- Locks a prosthetic knee straight until it is lifted by hand.
- Datum: knee axle; x forward, z up, mm.
- It swings on a hardened 4 mm pin at (12.3, 17.0), in a pocket 8.5 wide that ends at x = 19.5 and has its roof at z = 25.2.
- It catches a steel tooth. The tooth's face lies in a plane through the axle, tilted 6° back from vertical, from radius 14 to 16.5, with a 1 mm radius at its foot. Behind the face the tooth's top continues at radius 16.5.
- A spring, 6 mm across, presses down on it at x = 5.5 with 27 N.
- A knob on each side, 7 mm at its foot, is fixed with an M4 screw at (−11.7, 17.0). Either one lifts it.
- Load: 60 Nm about the axle, which must never lift it out.
- Dust and sweat; 300 a year.

Sixty newton metres at a radius of 15.7 mm push on the nose with 3.8 kN. The nose is rounded to clear the tooth's foot, which leaves a flat flank 1.2 mm high and 8 mm wide: 3,800 / 9.6 = 400 MPa. That rules out soft steel, so the pawl is milled from 42CrMo4 and hardened to 34 HRC. Its 4.04 mm bore is ground last, after any distortion.

The pin lies 0.5 mm above the foot of the flank. If the nose starts to rise, the load moves to that foot, below the pin, and pushes it back in.

The tail is 24 mm long, while the spring acts 6.8 mm from the pin, so the knob needs only 27 × 6.8 / 24 = 8 N to start. The tail runs above the tooth's top, with a 1.6 mm radius in the corner behind the nose. A round seat 1.8 mm deep keeps the spring in place, and an M4 thread through the tail takes both knob screws.

The part in FreeCAD (millimetres):

```python
"""Pawl. Its pin lies above the foot of the nose's flank, so that load can't lift the nose. The knob lifts at 8 N, and the nose is clear at 13 N and 12 degrees."""

import math
import FreeCAD as App
import Part
from FreeCAD import Vector

band_r = 14
lock_angle, pawl_reach, pawl_rise, pawl_play = 6, 14, 15.6, 0.1
pawl_l, pawl_r, pawl_w, pawl_throat, pawl_fillet, pawl_bore = 24, 3.5, 8, 2.3, 1.6, 4.04
notch_root_r = 1
pawl_spring_x = 5.5
pawl_spring_seat = 1.8
pawl_spring_room = 6.4


def polar(r, angle, centre=(0, 0)):
    return centre[0] + r * math.cos(math.radians(angle)), centre[1] + r * math.sin(math.radians(angle))


def turned(point, angle):
    return polar(point[1], angle + 90, polar(point[0], angle))


pawl_pin = turned((pawl_reach, pawl_rise), lock_angle)


def at(point, y=0):
    return Vector(point[0], y, point[1])


def near(shape, *points):
    """The edges across the pawl's width that pass through the points."""
    return [min(shape.Edges, key=lambda e: e.CenterOfMass.distanceToPoint(at(p))) for p in points]


def pawl_side():
    """About its pin: a hub, a nose that drops in ahead of the tooth, and a tail to the knob."""
    nose, under = pawl_play - pawl_reach, band_r - pawl_rise
    # where the throat meets the tail's round end, and the nose's underside meets the hub
    tail_x, tail_y = polar(-pawl_l, -lock_angle)
    tail_end = turned((tail_x + math.sqrt(pawl_r**2 - (pawl_throat - tail_y)**2), pawl_throat), lock_angle)
    hub_end = turned((-math.sqrt(pawl_r**2 - under**2), under), lock_angle)
    throat = [turned(p, lock_angle) for p in ((nose, under), (nose, pawl_throat))]

    hub_top, hub_front, tail_top, tail_back, foot, root, heel, toe = [
        at(p, pawl_w / 2) for p in (
            (0, pawl_r), (pawl_r, 0), (-pawl_l, pawl_r), (-pawl_l - pawl_r, 0),
            tail_end, throat[1], throat[0], hub_end)]
    outline = Part.Wire([
        Part.LineSegment(hub_top, tail_top).toShape(),
        Part.Arc(tail_top, tail_back, foot).toShape(),
        Part.LineSegment(foot, root).toShape(),
        Part.LineSegment(root, heel).toShape(),
        Part.LineSegment(heel, toe).toShape(),
        Part.Arc(toe, hub_front, hub_top).toShape(),
    ])
    side = Part.Face(outline).extrude(Vector(0, -pawl_w, 0))
    side = side.makeFillet(pawl_fillet, near(side, throat[1], hub_end, tail_end))
    return side.makeFillet(notch_root_r + pawl_play, near(side, throat[0]))


part = pawl_side()
for x, r in ((0, pawl_bore / 2), (-pawl_l, 2)):
    part = part.cut(Part.makeCylinder(r, pawl_w, Vector(x, -pawl_w / 2, 0), Vector(0, 1, 0)))
part = part.cut(Part.makeCylinder(pawl_spring_room / 2, pawl_spring_seat,
                                  Vector(pawl_spring_x - pawl_pin[0], 0, pawl_r - pawl_spring_seat)))

result = part
Part.show(result)
```
